This is the carrying handle of a window cleaning robot. It lies low at work and opens when pulled. Y runs along the handle and Z away from the glass, in mm.

- It passes through two slots in the cover, 28.9 wide: Y 32.6 to 40.2 and Y -73.5 to -65.9.
- Under the cover, each end has a gap from Z 40.5 to 43.2, crossed by two pegs 3.2 thick at X ±10, at Y 44.2 and Y -77.5.
- The cover between the slots is a shallow dish, lowest at Z 50.5.
- At rest nothing may stand above Z 68. When lifted, it must leave at least 18 mm for fingers.
- Pull: 85 N outward at the middle.
- Wet hands, sun and rain; 50,000 a year.

The handle has to be flat at rest and high in use, so it must bend and also gain length. I mould it in TPU as one band, 28.5 x 2.5 mm, with its crown at Z 61.5.

Each foot is 13.7 mm long and has two slots that let it slide 4.8 mm inward on the pegs. The extra 9.6 mm raises the arch to about 21 mm over the dish. The legs stand against the outer ends of the cover's slots at rest, which leaves room for that slide.

Lifted, the legs lie at about 24 degrees, so 85 N gives 85 / (2 sin 24°) = 105 N in the band. Across the peg slots (28.5 - 7) x 2.5 = 54 mm² remains, so the stress is 2 MPa. Each peg bears on about 8 mm² at 6.5 MPa, which TPU withstands.

The model, in CadQuery:

```python
"""Strap."""

import math
import cadquery as cq

DRAFT = 0.6
CLEAR_D = 3.4
SIDE = 216
STRAP_W, STRAP_T = 28.5, 2.5
STRAP_ARCH = ((40, 51.7), (-17, 61.5), (-73.3, 55.1))  # Y and Z of its outer face
STRAP_FOOT_Z = 43
STRAP_FOOT = 13.7
STRAP_PEG_X = 10
STRAP_SCREW_OUT = 4.2
STRAP_SLIDE = 4.8
STRAP_SCREW_YS = (STRAP_ARCH[0][0] + STRAP_SCREW_OUT, STRAP_ARCH[2][0] - STRAP_SCREW_OUT)
STRAP_PEGS = [(x, y) for y in STRAP_SCREW_YS for x in (-STRAP_PEG_X, STRAP_PEG_X)]


def level(z):
    return cq.Workplane("XY", origin=(0, 0, z))


def strap_profile(depth):
    """The strap's side view at that depth under its outer face, from foot to foot."""
    (top, top_z), (mid, mid_z), (low, low_z) = STRAP_ARCH
    foot, lean = STRAP_FOOT_Z - depth, 0.3
    upper = [(top + STRAP_FOOT, foot), (top + lean - depth, foot), (top - depth, top_z - 0.72 * depth)]
    lower = [(low + depth, low_z - 0.76 * depth), (low - lean + depth, foot), (low - STRAP_FOOT, foot)]
    return upper, (mid, mid_z - depth), lower


upper, crown, lower = strap_profile(0)
in_upper, in_crown, in_lower = strap_profile(STRAP_T)

envelope = (
    level(STRAP_FOOT_Z - STRAP_T)
    .rect(STRAP_W, SIDE)
    .extrude(STRAP_ARCH[1][1] + 1 - (STRAP_FOOT_Z - STRAP_T), taper=DRAFT)
)

strap = (
    cq.Workplane("YZ")
    .polyline(upper)
    .threePointArc(crown, lower[0])
    .polyline(lower[1:] + in_lower[::-1], includeCurrent=True)
    .threePointArc(in_crown, in_upper[-1])
    .polyline(in_upper[-2::-1], includeCurrent=True)
    .close()
    .extrude(STRAP_W / 2, both=True)
    .intersect(envelope)
)

slots = (
    level(STRAP_FOOT_Z)
    .pushPoints([(x, y + math.copysign(STRAP_SLIDE / 2, y)) for x, y in STRAP_PEGS])
    .slot2D(STRAP_SLIDE + CLEAR_D + 0.1, CLEAR_D + 0.1, 90)
    .extrude(-STRAP_T)
)

result = strap.cut(slots)
```
